- Turning ring of a dial's ball bearing; it joins the dial to a soft wheel that is driven from below. 60 a year.
- Datum: the wheel's underside, on the axis.
- Wheel: spigot Ø934.03, top at 37.7; below it a flange Ø970, 10 thick, with sixteen M8 threads on Ø954, every 22.5° from 11.25°.
- Dial: seats at height 38 on this ring alone. Eight M8 screws on Ø960, every 45° from 22.5°; Ø10 pins at 0° and 180° on that circle.
- 120 balls Ø20 on Ø1,006 at height 18, touching at 45°. Preload is about 0.2 kN at each contact; the dial's full load of 72.8 kN, straight down, makes it 0.86 kN.
- Fixed outer ring: bore Ø1,009. Its two seal lips rub on this ring at heights of about 2.4 and 33.6.
- Torque between wheel and dial: 5,990 N m.

The ring has to be hard at the race, true to the wheel's spigot and still drillable. It is 42CrMo4, turned from plate, with only the race induction hardened. The dial seat is ground next. The ring then lies on it while race, bore and shoulder are ground in one holding, so the wheel runs true to the balls.

The bore is Ø934, 0.03 mm under the spigot: the ring is warmed and dropped on. A step underneath, 10 high and Ø971, fits over the wheel's flange.

Sixteen M8 screws clamp the two. At 15 kN each and friction 0.15 they hold 16 x 15 x 0.15 x 0.477 = 17 kN m, nearly three times the torque. Their heads sink below the dial's seat.

The dial's threads and pin holes are blind and lie between those screws. At least 6.5 mm of steel remains between them and the race's root groove. The outside is Ø1,003, and plain above and below the race, where the seal lips run.

The model, in CadQuery:

```python
"""Inner ring."""

import math
import cadquery as cq

DIAL_SCREW_R, DIAL_SCREWS = 480, 8
DIAL_DOWEL_ANGLES = (0, 180)
BEARING_H = 38
RING_DOWEL_DEPTH = 20
WHEEL_EDGE = 1
WHEEL_LIFT = 2  # it turns this far over the base plate
SPIGOT_R, SPIGOT_ROUND = 467, 0.6  # the wheel's seat for the inner ring, and the corner of the step in both
LEDGE_R, LEDGE_T, LEDGE_ROOM = 485, 10, 0.5  # the wheel's flange under the inner ring, and the room round it
WHEEL_SCREW_R, WHEEL_SCREWS, WHEEL_SINK = 477, 16, 12  # M8; their friction carries nearly three times the rated torque
DIAL_TAP_DEPTH, DIAL_DOWEL_DEPTH = 19, RING_DOWEL_DEPTH  # in the inner ring
RACE_R, RACE_Z = 503, 20  # the ball circle, and its height over the base plate
RACE_GAP = 3  # between the two rings
RACE_ARC, RACE_PRELOAD = 10.4, 0.003  # the balls are squeezed so much at each contact, by about 200 N
ROOT_W, ROOT_REACH = 3, 11.5  # a groove at the root of each race holds grease and frees the grinding wheel
BALL_D = 20
THREADS = {  # pitch, tapping drill, clearance hole, counterbore
    8: (1.25, 6.8, 9, 14),
}
DRILL_POINT = 0.3  # of its diameter, at 118 degrees
DOWEL_D = 10
PRESS = 0.03
INNER_RING_R = RACE_R - RACE_GAP / 2
DIAL_SCREW_ANGLES = [(k + 0.5) * 360 / DIAL_SCREWS for k in range(DIAL_SCREWS)]
WHEEL_SCREW_ANGLES = [(k + 0.5) * 360 / WHEEL_SCREWS for k in range(WHEEL_SCREWS)]


def polar(radius, angle):
    return radius * math.cos(math.radians(angle)), radius * math.sin(math.radians(angle))


def circle_of(radius, angles):
    return [polar(radius, a) for a in angles]


def tapped(d, depth):
    """The tapped hole as a solid, down from the origin."""
    pitch, core = THREADS[d][:2]
    end = depth + 2 * pitch
    return (
        cq.Workplane("XZ")
        .polyline([
            (0, 0),
            (d / 2, 0),
            (d / 2, -depth),
            (core / 2, -depth),
            (core / 2, -end),
            (0, -end - DRILL_POINT * core),
        ])
        .close()
        .revolve(360, (0, 0), (0, 1))
        .val()
    )


def race_arc():
    """How far the centre of each arc lies beyond the ball's, across and up, and how far from the ball's centre two arcs meet."""
    shift = (RACE_ARC - BALL_D / 2 + RACE_PRELOAD) / math.sqrt(2)
    return shift, math.sqrt(RACE_ARC**2 - shift**2) - shift


def race(radius, z):
    """The ball race: four arcs, each of which touches the ball at 45 degrees, and the two root grooves."""
    _, tip = race_arc()
    arcs = (
        cq.Workplane("XZ")
        .moveTo(radius + tip, z)
        .radiusArc((radius, z + tip), -RACE_ARC)
        .radiusArc((radius - tip, z), -RACE_ARC)
        .radiusArc((radius, z - tip), -RACE_ARC)
        .radiusArc((radius + tip, z), -RACE_ARC)
        .close()
        .revolve(360, (0, 0), (0, 1))
    )
    grooves = (
        cq.Workplane("XZ")
        .pushPoints([(radius, z)])
        .slot2D(2 * ROOT_REACH, ROOT_W)
        .revolve(360, (0, 0), (0, 1))
    )
    return arcs.union(grooves)


def stepped_ring(inner, outer, height, step):
    """A ring with a step at that radius, which opens down and inward."""
    return (
        cq.Workplane("XZ")
        .moveTo(inner + WHEEL_EDGE, LEDGE_T)
        .lineTo(step - SPIGOT_ROUND, LEDGE_T)
        .radiusArc((step, LEDGE_T - SPIGOT_ROUND), SPIGOT_ROUND)
        .lineTo(step, WHEEL_EDGE)
        .lineTo(step + WHEEL_EDGE, 0)
        .lineTo(outer - WHEEL_EDGE, 0)
        .lineTo(outer, WHEEL_EDGE)
        .lineTo(outer, height - WHEEL_EDGE)
        .lineTo(outer - WHEEL_EDGE, height)
        .lineTo(inner + WHEEL_EDGE, height)
        .lineTo(inner, height - WHEEL_EDGE)
        .lineTo(inner, LEDGE_T + WHEEL_EDGE)
        .close()
        .revolve(360, (0, 0), (0, 1))
    )


# The shop bores nothing after hardening, so the race is a ring of its own on a wheel that stays soft
ring = stepped_ring(SPIGOT_R, INNER_RING_R, BEARING_H, LEDGE_R + LEDGE_ROOM)
ring = ring.cut(race(RACE_R, RACE_Z - WHEEL_LIFT))

dial_tap = tapped(8, DIAL_TAP_DEPTH)
ring = (
    ring.faces(">Z")
    .workplane(origin=(0, 0, BEARING_H))
    .pushPoints(circle_of(WHEEL_SCREW_R, WHEEL_SCREW_ANGLES))
    .cboreHole(THREADS[8][2], THREADS[8][3], WHEEL_SINK)
    .pushPoints(circle_of(DIAL_SCREW_R, DIAL_SCREW_ANGLES))
    .cutEach(lambda loc: dial_tap.moved(loc), True)
    .pushPoints(circle_of(DIAL_SCREW_R, DIAL_DOWEL_ANGLES))
    .hole(DOWEL_D - PRESS, DIAL_DOWEL_DEPTH)
)

result = ring
```
